Design the foot of a 2.85 kg cabinet transformer. Datum: panel at z = 0 when the foot is screwed down, core centre at x = y = 0.

- Core: 96 (x) by 45 mm of steel sheets on edge, underside at z = 6. It is joined to the foot for life and earths it.
- Screws: M5 at x ±42, y ±42.5.
- Rail: 35 x 7.5, lips 1 mm thick, along x, centred on y = -4. The front lip is engaged first, with the unit tilted; a sliding catch takes the rear one. Tipping load 34 N.
- Catch: 28 mm wide. Its wings are 32.4 mm wide and 2 mm thick, with their top at z = 4.35, from y = 13.65 to 24.95. Barbs at y = 26.15 reach x ±15 and must stop it going forward. It moves back 3.2 mm, where a face at y = 27 when at rest must be stopped. Its tail reaches y = 39.5.
- Spring: 2.5 mm across, axis at z = 2.55, pushing rearward at y = 30.1 with up to 6 N.

Dry air; 20,000 a year.

Screw feet, rail seat and catch guides can all come from one strip of 1.5 mm galvanised steel in a progressive die, so nothing is added to the foot. The section is a hat: the seat's underside is at z = 4.5 and the feet lie on the panel when screwed down. On the 7.5 mm high rail they stand 3 mm clear of it.

The seat is 87 mm wide under a 96 mm core. That leaves a 4.5 mm step on each side for a weld to the core. Slots of 5.8 x 11 mm take the M5 screws with some adjustment in y.

Two hooks, 14 mm wide, are lanced from the seat. Their 1.3 mm slot flares by 12 degrees, so the lip enters while the unit is tilted. Three pressed lugs, 2 mm high, hold the 35 mm rail in a 35.3 mm recess.

Two lanced guides pass under the catch's wings with 0.15 mm play, and their rear edges stop the barbs. A 5 mm wide tab, bent down at y = 30.2, seats the spring and ends the travel. A 48 mm notch in the rear foot lets the tail out.

The part in CadQuery (millimetres):

```python
"""Base."""

from math import atan2, copysign, cos, radians, sin, tan
import cadquery as cq

BASE_T, BASE_R, BEND_K = 1.5, 1.5, 0.38
BASE_W, BASE_D, BASE_CORNER = 96, 102, 3
SEAT_W, SEAT_D, SEAT_Z, SLOPE = 87, 61, 4.5, 60
SLOT_W, SLOT_L, SLOTS_X, SLOTS_Y = 5.8, 11, 84, 85  # for M5 screws
NOTCH_W, NOTCH_Y = 48, 29
SEAT_MID = SEAT_Z + BASE_T / 2
RAIL_Y = -4
RAIL_RECESS = 35.3
RAIL_REACH = 2
RAIL_FRONT, RAIL_REAR = RAIL_Y - RAIL_RECESS / 2, RAIL_Y + RAIL_RECESS / 2
TAB_R = 1.2  # inside radius of hooks, guides and keeper
HOOK_W, HOOK_L, HOOKS_X, HOOK_ROOT = 14, 6.5, 54, RAIL_FRONT - 3.9
HOOK_SLOT, HOOK_SLOPE, HOOK_FLARE = 1.3, 45, 12  # the flare opens the slot to 1.75 at its mouth
GUIDE_W, GUIDE_L, GUIDE_H, GUIDE_ROOT, GUIDE_SLOPE = 10.5, 7.5, 3.8, 20.4, 60  # for the latch
GUIDE_Y = RAIL_REAR + RAIL_REACH + GUIDE_W / 2  # leaves room for the rail's free lip while the other slides under the hooks
LUG_L, LUG_W, LUG_H, LUGS_X = 12, 3, 2, 68  # three bridges that keep the base square on the rail
LUGS = [(0, RAIL_FRONT - LUG_W / 2), *[(side * LUGS_X / 2, RAIL_REAR + LUG_W / 2) for side in (-1, 1)]]
KEEPER_W, KEEPER_Y, KEEPER_Z = 5, NOTCH_Y + TAB_R, 1.5  # tab that seats the spring and ends the latch's travel
CORE_Z = SEAT_Z + BASE_T


def strip(plane, points, thickness, radius):
    """Section of a bent strip, from the corners of its middle line and its inside radius."""
    section = cq.Workplane(plane)
    bend = radius + thickness / 2
    # Up the left side of the middle line, then back along the other
    for line in (points, points[::-1]):
        corners = [cq.Vector(x, y) for x, y in line]
        along = [(b - a).normalized() for a, b in zip(corners, corners[1:])]
        left = [cq.Vector(-d.y, d.x) for d in along]
        first = corners[0] + left[0] * (thickness / 2)
        last = corners[-1] + left[-1] * (thickness / 2)
        pen = section.lineTo if section.ctx.pendingEdges else section.moveTo
        section = pen(first.x, first.y)
        for i, corner in enumerate(corners[1:-1]):
            turn = atan2(along[i].cross(along[i + 1]).z, along[i].dot(along[i + 1]))
            setback = bend * tan(abs(turn) / 2)
            before, after = corner - along[i] * setback, corner + along[i + 1] * setback
            center = before + left[i] * copysign(bend, turn)
            start = before + left[i] * (thickness / 2)
            middle = center + (corner - center).normalized() * (bend - copysign(thickness / 2, turn))
            end = after + left[i + 1] * (thickness / 2)
            section = section.lineTo(start.x, start.y).threePointArc((middle.x, middle.y), (end.x, end.y))
        section = section.lineTo(last.x, last.y)
    return section.close()


def tab_line(root, length, drop, slope, flare=0):
    """Middle line of a tab of this flat length that is lanced from the seat, steps down, and runs on, falling by the flare."""
    down, back = radians(slope), radians(slope - flare)
    first, second = ((TAB_R + BASE_T / 2) * tan(angle / 2) for angle in (down, back))
    run = length - (down + back) * (TAB_R + BEND_K * BASE_T) - drop / sin(down) + first + 2 * second
    knee, z = root + first + drop / tan(down), SEAT_MID - drop
    return [(root - 1, SEAT_MID), (root + first, SEAT_MID), (knee, z), (knee + run * cos(down - back), z - run * sin(down - back))]


def hook_line():
    return tab_line(HOOK_ROOT, HOOK_L, BASE_T + HOOK_SLOT, HOOK_SLOPE, HOOK_FLARE)


def guide_line():
    return tab_line(-GUIDE_ROOT, GUIDE_L, GUIDE_H, GUIDE_SLOPE)


def keeper_line():
    return [(NOTCH_Y - 1, SEAT_MID), (KEEPER_Y + BASE_T / 2, SEAT_MID), (KEEPER_Y + BASE_T / 2, KEEPER_Z)]


def base_line():
    """Middle line of the base, from the edge of the seat to the tip of the rear feet."""
    return [(SEAT_D / 2, SEAT_MID), (SEAT_D / 2 + SEAT_Z / tan(radians(SLOPE)), BASE_T / 2), (BASE_D / 2, BASE_T / 2)]


half = base_line()
flare = SEAT_Z / sin(radians(SLOPE)) / 2 - (BASE_R + BASE_T / 2) * tan(radians(SLOPE / 2))
slope = cq.Plane((0, -(half[0][0] + half[1][0]) / 2, CORE_Z / 2), (1, 0, 0), (0, -sin(radians(SLOPE)), cos(radians(SLOPE))))

base = (
    strip("YZ", [(-y, z) for y, z in half[::-1]] + half, BASE_T, BASE_R)
    .extrude(BASE_W / 2, both=True)
    .edges("|Z")
    .fillet(BASE_CORNER)
)

# The seat is narrower than the core, which leaves a corner for the weld
margin = (
    cq.Workplane(slope)
    .polyline([(BASE_W / 2, -flare), (BASE_W / 2, BASE_D), (SEAT_W / 2, BASE_D), (SEAT_W / 2, flare)])
    .close()
    .extrude(SEAT_D / 2, both=True)
    .mirror("YZ", union=True)
)
base = base.cut(margin).cut(margin.mirror("XZ"))

openings = (
    cq.Workplane("XY")
    .rarray(SLOTS_X, SLOTS_Y, 2, 2)
    .slot2D(SLOT_L, SLOT_W, 90)
    .moveTo(0, (NOTCH_Y + BASE_D) / 2)
    .rect(NOTCH_W, BASE_D - NOTCH_Y)
    .pushPoints([(side * HOOKS_X / 2, HOOK_ROOT + HOOK_L / 2) for side in (-1, 1)])
    .rect(HOOK_W, HOOK_L)
    .pushPoints([(side * (GUIDE_ROOT - GUIDE_L / 2), GUIDE_Y) for side in (-1, 1)])
    .rect(GUIDE_L, GUIDE_W)
    .extrude(CORE_Z)
)
base = (
    base.cut(openings)
    .edges("|Z and >Y")
    .filter(lambda e: abs(e.Center().x) < NOTCH_W / 2 + 1)
    .fillet(BASE_CORNER)
)

# Lugs and fixed hooks for the rail, two guides for the latch, and its keeper
for x, y in LUGS:
    lug = (
        cq.Workplane("XZ", origin=(x, y, SEAT_Z))
        .polyline([(-LUG_L / 2, 0), (LUG_L / 2, 0), (LUG_L / 2 - LUG_H, -LUG_H), (LUG_H - LUG_L / 2, -LUG_H)])
        .close()
        .extrude(LUG_W / 2, both=True)
    )
    base = base.union(lug).cut(lug.translate((0, 0, BASE_T)))

hook = strip("YZ", hook_line(), BASE_T, TAB_R).extrude(HOOK_W / 2, both=True)
for side in (-1, 1):
    base = base.union(hook.translate((side * HOOKS_X / 2, 0, 0)))

guide = strip("XZ", guide_line(), BASE_T, TAB_R).extrude(GUIDE_W / 2, both=True).translate((0, GUIDE_Y, 0))
base = base.union(guide).union(guide.mirror("YZ"))

keeper = strip("YZ", keeper_line(), BASE_T, TAB_R).extrude(KEEPER_W / 2, both=True)
base = base.union(keeper)

result = base
```
